- Drives a conveyor's cross shaft by roller chain 10B-2 (pitch 15.875 mm, straight plates 14.7 mm high, rows 16.59 mm apart).
- The cross shaft has a 21-tooth sprocket and must turn at 37.5 rpm; the gearmotor turns at 43.75 rpm.
- Gearmotor shaft: 28 mm diameter, 55 mm long, key 8 x 7 x 40 from 7 to 47 mm off the gearbox face.
- The chain's middle runs 37 mm from that face.
- Torque 164 N m, 246 N m at peak; starts and stops both ways with each pallet.
- Dusty, sparingly oiled. 24 a year.

The speeds fix the teeth: 21 x 37.5/43.75 = 18. That gives a pitch diameter of 91.4 mm, and at peak the chain pulls 246/0.0457 = 5,400 N.

At 24 a year I turn the blank from C45 bar and mill the teeth to ISO 606 gaps with side relief. Frequent reversals in dust wear teeth, so they are hardened, and the bore is ground afterwards. Between the rows a groove of 73.9 mm diameter lets the straight plates pass.

The hub, 60 mm in diameter and 20 mm long, points toward the gearbox and ends 4 mm short of it. With it the sprocket is 45.6 mm long and covers the whole key. The key's straight 32 mm presses on the hub with 246,000/14/(3 x 32) = 183 MPa at peak, which C45 stands.

An M6 set screw through the hub bears on the key and stops the sprocket from creeping along the shaft.

CAD program (CadQuery, mm):

```python
"""Motor sprocket: z = 0 is the chain's middle, 37 mm from the gearbox face, and z points toward the gearbox."""

import math
import cadquery as cq

MOTOR_KEY = (8, 7, 4)
CHAIN_PITCH = 15.875
CHAIN_PLATE_H = 14.7
CHAIN_ROWS = 16.59
MOTOR_TEETH = 18
TOOTH_W = 9
TEETH_W = CHAIN_ROWS + TOOTH_W
SEAT_R, SEAT_ANGLE, FLANK_R, TOOTH_RISE = 5.2, 68, 28, 3.4  # ISO 606 tooth gap
RELIEF_W, RELIEF_R = 2, CHAIN_PITCH  # ISO 606 side relief
RELIEF_H = math.sqrt(RELIEF_W * (2 * RELIEF_R - RELIEF_W))
MOTOR_HUB_D = 60
HUB_L = 20
OUTPUT_D = 28


def key_floor(shaft_d, key):
    return shaft_d / 2 - key[2]


def key_roof(bore, key):
    return key_floor(bore, key) + key[1] + 0.3


def hub_keyway(bore, key, z0, z1):
    return cq.Workplane("XY", origin=(0, 0, z0)).box(key_roof(bore, key), key[0], z1 - z0, centered=(False, True, False))


def pitch_r(teeth):
    return CHAIN_PITCH / 2 / math.sin(math.pi / teeth)


def tip_d(teeth):
    return round(2 * (pitch_r(teeth) + TOOTH_RISE), 1)


def groove_d(teeth):  # ISO 606: the straight plates pass
    return round(CHAIN_PITCH / math.tan(math.pi / teeth) - 1.04 * CHAIN_PLATE_H - 0.8, 1)


def gap_flank(teeth, angle):
    """A point of the gap on +x, so many degrees up its flank."""
    seat, on = math.radians(SEAT_ANGLE), math.radians(SEAT_ANGLE - angle)
    return (pitch_r(teeth) - (SEAT_R + FLANK_R) * math.cos(seat) + FLANK_R * math.cos(on), (SEAT_R + FLANK_R) * math.sin(seat) - FLANK_R * math.sin(on))


def tooth_gaps(teeth):
    root, middle, tip = (gap_flank(teeth, angle) for angle in (0, 7, 14))
    below = [(x, -y) for x, y in (root, middle, tip)]
    gap = (
        cq.Workplane("XY")
        .moveTo(*below[0])
        .threePointArc((pitch_r(teeth) - SEAT_R, 0), root)
        .threePointArc(middle, tip)
        .lineTo(tip[0] + 3, 0)
        .lineTo(*below[2])
        .threePointArc(below[1], below[0])
        .close()
        .extrude(TEETH_W / 2, both=True)
        .val()
    )
    return cq.Workplane("XY").polarArray(0, 0, 360, teeth).eachpoint(lambda loc: gap.moved(loc))


def two_rows(teeth, hub_d, hub_l, *bore):
    """A duplex sprocket's blank; bore is its inside, as (diameter, z), from the end of the hub to the flat face."""
    half, inner, hub = TEETH_W / 2, TEETH_W / 2 - TOOTH_W, hub_d / 2
    tip, groove = tip_d(teeth) / 2, groove_d(teeth) / 2
    root = tip - RELIEF_H
    section = (
        cq.Workplane("XZ")
        .moveTo(root, -half)
        .radiusArc((tip, -half + RELIEF_W), -RELIEF_R)
        .lineTo(tip, -inner - RELIEF_W)
        .radiusArc((root, -inner), -RELIEF_R)
        .lineTo(groove, -inner)
        .lineTo(groove, inner)
        .lineTo(root, inner)
        .radiusArc((tip, inner + RELIEF_W), -RELIEF_R)
        .lineTo(tip, half - RELIEF_W)
        .radiusArc((root, half), -RELIEF_R)
        .lineTo(hub, half)
        .lineTo(hub, half + hub_l - 1)
        .lineTo(hub - 1, half + hub_l)
    )
    for d, z in bore:
        section = section.lineTo(d / 2, z)
    return section.close().revolve(360, (0, 0, 0), (0, 1, 0))


SET_SCREW_Z = (TEETH_W + HUB_L) / 2
teeth = MOTOR_TEETH
hub_d = MOTOR_HUB_D
bore = OUTPUT_D
key = MOTOR_KEY

start, end = -TEETH_W / 2, TEETH_W / 2 + HUB_L
set_screw = cq.Workplane("YZ", origin=(0, 0, SET_SCREW_Z)).circle(6 / 2).extrude(hub_d)

result = (
    two_rows(teeth, hub_d, HUB_L, (bore + 2, end), (bore, end - 1), (bore, start + 1), (bore + 2, start))
    .cut(tooth_gaps(teeth))
    .cut(hub_keyway(bore, key, start, end))
    .cut(set_screw)
)
```
